When the battery is flat, the wearer pushes a slider to unlock a prosthetic hand. This part turns that push into a pull on a locking pin. Measured from a fixed 2 mm pivot pin: the slider is a 3.95 mm rod, 16 mm below, with a 7.2 mm button whose inner face stands 1.1 mm to the palm side and moves 2 mm further that way. The locking pin lies 11.7 mm above, parallel to the rod, with a 1.96 mm shank; the underside of its 4 mm head is 1.1 mm to the back, and must move at least 1.1 mm outward. The pocket is 7.5 mm wide. Push up to 20 N; humid; 300 a year.

Button and pin head lie on opposite sides of the pivot's line, so the lever is cranked: a straight stem 2.2 mm thick, with its foot set 2.2 mm toward the palm. As the lever tilts, it bears on the upper edge of the pin's head, 2 mm above the pin's axis. Arms of 16 and 13.7 mm thus turn the 2 mm push into 1.7 mm of lift, 0.6 more than needed, with 1.2 times the force.

The rod passes through a 5 mm hole in the foot, and the locking pin through a 2.8 mm hole at the top. Both have play because the lever tilts about 7 degrees. At 6.6 mm wide it bears evenly on the button, either side of the rod, and 20 N bends it with 20 × 16 / 5.3 = 60 MPa. Stainless 303 mills easily and stands the damp. The side shape is milled, the two cross holes drilled in a jig.

CAD program (FreeCAD, mm):

```python
"""Release lever. The slider's button pushes its cranked foot in, level with the rod; its top lifts the release pin by the head's upper edge, with 1.2 times the force.
Drawn in the hand's coordinates: x toward the palm, z up, and the pivot pin along y through x = -18.5, z = 113.3."""

import math
import FreeCAD as App
import Part
from FreeCAD import Vector

X = Vector(1, 0, 0)


def polar(radius, angle, centre=(0, 0)):
    return (centre[0] + radius * math.cos(math.radians(angle)), centre[1] + radius * math.sin(math.radians(angle)))


def pitch_radius(gear):
    module, teeth, shift, helix, tip, backlash = gear
    return module * teeth / 2 / math.cos(math.radians(helix))


PIN_OVER = 0.01
HARD_PIN = 2 + PIN_OVER
KNUCKLE = (-14, 149)
SHAFT_ANGLE = -70
FINGER_CENTRES = 17.4
DRIVE_PINION = (0.6, 16, 0.2, -15, 11.35, 0.05)
DRIVE_GEAR = (0.6, 42, -0.2, 15, 27, 0.05)
DRUM_ANGLE = -25
SHAFT = polar(FINGER_CENTRES, SHAFT_ANGLE, KNUCKLE)
DRUM = polar(pitch_radius(DRIVE_PINION) + pitch_radius(DRIVE_GEAR), DRUM_ANGLE, SHAFT)
RELEASE_Y = -10.5
SLIDER_Z = 97.3
SLIDER_D = 4
FULCRUM = (-18.5, 113.3)
LEVER_X = (-19.6, -17.4)
LEVER_FOOT = (-17.4, -15.2)
LEVER_W = 6.6
LEVER_BORE, LEVER_HOLES = HARD_PIN + 0.02, [(LEVER_FOOT[0], SLIDER_Z - 0.2, SLIDER_D + 1), (LEVER_X[0], DRUM[1], 2.8)]


def rounded(points, radius, y):
    """A face at y through the corner points, with every corner rounded; a third number is that corner's own radius."""
    corners = [Vector(p[0], y, p[1]) for p in points]
    arcs = []
    for i, corner in enumerate(corners):
        size = points[i][2] if len(points[i]) > 2 else radius
        before = (corners[i - 1] - corner).normalize()
        after = (corners[(i + 1) % len(corners)] - corner).normalize()
        half = before.getAngle(after) / 2
        reach = size / math.tan(half)
        middle = corner + (before + after).normalize() * (size / math.sin(half) - size)
        arcs.append((corner + before * reach, middle, corner + after * reach))
    edges = []
    for i, arc in enumerate(arcs):
        edges.append(Part.Arc(*arc).toShape())
        edges.append(Part.LineSegment(arc[2], arcs[(i + 1) % len(arcs)][0]).toShape())
    return Part.Face(Part.Wire(edges))


(back, front), (heel, toe), knee = LEVER_X, LEVER_FOOT, FULCRUM[1] - 3.5
side = RELEASE_Y + LEVER_W / 2
profile = rounded([(heel, SLIDER_Z - 3.6), (toe, SLIDER_Z - 3.6), (toe, SLIDER_Z + 4.2, 3), (front, knee, 4), (front, DRUM[1] + 2.6), (back, DRUM[1] + 2.6), (back, knee, 3),
                   (heel + 0.6, SLIDER_Z + 4.2, 4), (heel, SLIDER_Z, 3)], 0.5, side)
lever = profile.extrude(Vector(0, -LEVER_W, 0))

pivot = Vector(FULCRUM[0], side, FULCRUM[1])
lever = lever.fuse(Part.makeCylinder(2, LEVER_W, pivot, Vector(0, -1, 0))).removeSplitter()
lever = lever.cut(Part.makeCylinder(LEVER_BORE / 2, LEVER_W, pivot, Vector(0, -1, 0)))

for x, z, d in LEVER_HOLES:
    lever = lever.cut(Part.makeCylinder(d / 2, front - back, Vector(x, RELEASE_Y, z), X))

result = lever.removeSplitter()
Part.show(result)
```
